Status light for a pool robot: the lamp is on a circuit board deep in a sealed pod, and the owner looks at a small hole in the outer shell. This part brings the light up and closes the pod where it passes through. Datum: the top of a boss on the pod's lid, on the hole's axis.

- Board: its face is 45.7 mm below; leave at least 1.5 mm above it for the lamp.
- Lid: a hole that narrows upward from 4.8 to 4.4 mm, opening at the top into a gland 6.4 mm across and 2.1 mm deep, with an O-ring of 4 x 1.5 mm.
- Shell: a boss ends 1.7 mm above the datum, with a 3.6 mm hole; the outer skin is 6.5 mm above.
- Pressure: water at 3 m depth, from above.
- No glue; 30,000 a year.

Light, seal and hold all come from one clear PC moulding, with polished plates so that the light stays inside.

The long leg is 4 mm across where the O-ring grips it. The gland leaves 1.2 mm for a 1.5 mm cord, a squeeze of 20%. From there the leg tapers by 0.6° for release and ends at about 3.1 mm, 2.1 mm above the board.

A flange 8 mm across and 1.5 mm thick rests on the boss. Water pressure can only push the pipe down onto it, with 0.03 × 12.6 = 0.4 N on the leg's section; the O-ring's share goes into the gland's floor. The shell's boss, 0.2 mm above the flange, keeps it from rising, so neither glue nor clip is needed.

The tip is 3.1 mm in a 3.6 mm hole, which allows for some misalignment between pod and shell. It is rounded and stops 0.2 mm below the skin, out of the way of scratches. The mould parts under the flange, so flash on its edge stays clear of the leg that the O-ring grips.

The part in build123d (millimetres):

```python
"""Light pipe. It leads the light of the board's lamp through the pod's lid, up to the skin.

Z runs up from the pool's floor; the brief's datum lies at PIPE_SEAT_Z.
"""

import math
from build123d import *

DRAFT = 0.6  # degrees, on the long leg
LAMP_HOLE_D = 3.6
LAMP_TIP_Z = 213.6
PIPE_D = 4
PIPE_FOOT_Z = 163.7
PIPE_SEAT_Z = 207.3
PIPE_FLANGE = (8, 1.5)


def lean(height, draft=DRAFT):
    return abs(height) * math.tan(math.radians(draft))


def outline(plane, *points):
    """A closed sketch through points (u, v), or (u, v, r) for a round corner."""
    face = Face(Wire.make_polygon([Vector(*p[:2]) for p in points]))
    for u, v, r in (p for p in points if len(p) == 3):
        face = face.fillet_2d(r, [min(face.vertices(), key=lambda c: math.hypot(c.X - u, c.Y - v))])
    return plane * face


def turned(*points):
    """A half section (radius, z) revolved about Z."""
    return Solid.revolve(outline(Plane.XZ, *points), 360, Axis.Z)


def peg(x, y, d, z0, z1, draft=DRAFT):
    """A round bar of diameter d at z0, drawn to z1 and narrowing by the draft."""
    plane = Plane((x, y, z0), z_dir=(0, 0, z1 - z0))
    if not draft:
        return Solid.make_cylinder(d / 2, abs(z1 - z0), plane)
    return Solid.make_cone(d / 2, d / 2 - lean(z1 - z0, draft), abs(z1 - z0), plane)


(flange_d, flange_t), tip_r = PIPE_FLANGE, LAMP_HOLE_D / 2 - 0.25
with BuildPart() as pipe:
    add(peg(0, 0, PIPE_D, PIPE_SEAT_Z, PIPE_FOOT_Z))
    add(peg(0, 0, flange_d, PIPE_SEAT_Z, PIPE_SEAT_Z + flange_t, 2))
    add(turned((0, PIPE_SEAT_Z), (tip_r + 0.1, PIPE_SEAT_Z), (tip_r, LAMP_TIP_Z, 0.6), (0, LAMP_TIP_Z)))

result = pipe.part
```
